A carriage of 5.3 kg reaches the end of its travel at 400 mm/s, with 141 N of air thrust still behind it. Your part is the soft tip that stops it.

It sits in a steel bolt, in a blind round pocket of 7.1, 17 deep with a flat floor, and must stay there without glue. It may stand up to 4 mm out. The carriage's flat aluminium face must never reach the bolt's rim. That face ends 3 mm below the tip's axis, in a 0.3 chamfer.

Keep the force near 650 N, because the guide behind it is sized for that. Full-energy stops are occasional; between them the tip holds the 141 N at rest. Indoors, 5 to 60 °C, some grease. 4,000 a year.

A thin pad would be too stiff for this energy, so the tip is a column that uses the pocket's depth. It is turned from thick-walled tube of 64 Shore D urethane, 21 long, of which 18 can give.

The shank is 6.5 with a 1.5 hole, 31 mm². At an assumed modulus of 150 MPa that makes 150 x 31 / 18, about 260 N/mm. The stop then takes 2.4 mm and 630 N. Standing 4 proud, the tip keeps the rim 1.6 clear at room temperature. The modulus needs a test, at 5 and 60 °C too.

At 60 °C this urethane may keep only half its modulus. The stop then takes 3.8 mm at most, which leaves the rim about 0.2 clear. That is why the tip stands the full 4 out: one 20 long would stand 3 out, need 3.7 and let the carriage strike the rim. In the cold it stiffens: half as much modulus again would make about 735 N. That is 13% over what the guide is sized for, so the guide must be checked for it before the tip is made.

Squeezed by 13%, the shank swells to about 7.0, still free in the 7.1 pocket; in a warm stop it fills the pocket towards the end and stiffens. How far that lifts the force above the plain sum's 500 N, the test at 60 °C must show. Only the foot, 7.4 across and 3 long, grips; its 1 mm taper starts it into the pocket. The hole lets trapped air out while it is pressed in. A 0.3 chamfer leaves a striking face 5.9 across, which meets the carriage on its flat. Squeezed, it spreads to about 6.4 and laps 0.2 over the chamfered edge.

The model, in FreeCAD:

```python
"""Stop tip. A column of 64 Shore D urethane that gives along its whole shank; its striking face is z = 0."""

import FreeCAD as App
import Part
from FreeCAD import Vector

LEAD_IN = 0.3  # chamfer of the striking face; also how far the foot's taper goes in, per side
TIP_D = 6.5
TIP_L = 21  # 17 in the pocket and 4 out, for the warm stop
TIP_VENT_D = 1.5
TIP_FOOT_D, TIP_FOOT_L, TIP_LEAD_IN = 7.4, 3, 1  # pressed to the floor of the pocket


def half_section(outline):
    """The face of a turned piece from (radius, z) corners."""
    points = [Vector(r, 0, z) for r, z in outline]
    return Part.Face(Part.makePolygon(points + points[:1]))


def tip_flank():
    """The stop tip's flank as (radius, z) corners."""
    shank, foot, step = TIP_D / 2, TIP_FOOT_D / 2, TIP_L - TIP_FOOT_L
    return [(shank - LEAD_IN, 0), (shank, LEAD_IN), (shank, step), (foot, step), (foot, TIP_L - TIP_LEAD_IN), (foot - LEAD_IN, TIP_L)]


vent = TIP_VENT_D / 2
tip = half_section([(vent, 0), *tip_flank(), (vent, TIP_L)]).revolve(Vector(0, 0, 0), Vector(0, 0, 1), 360)

result = tip
Part.show(result)
```
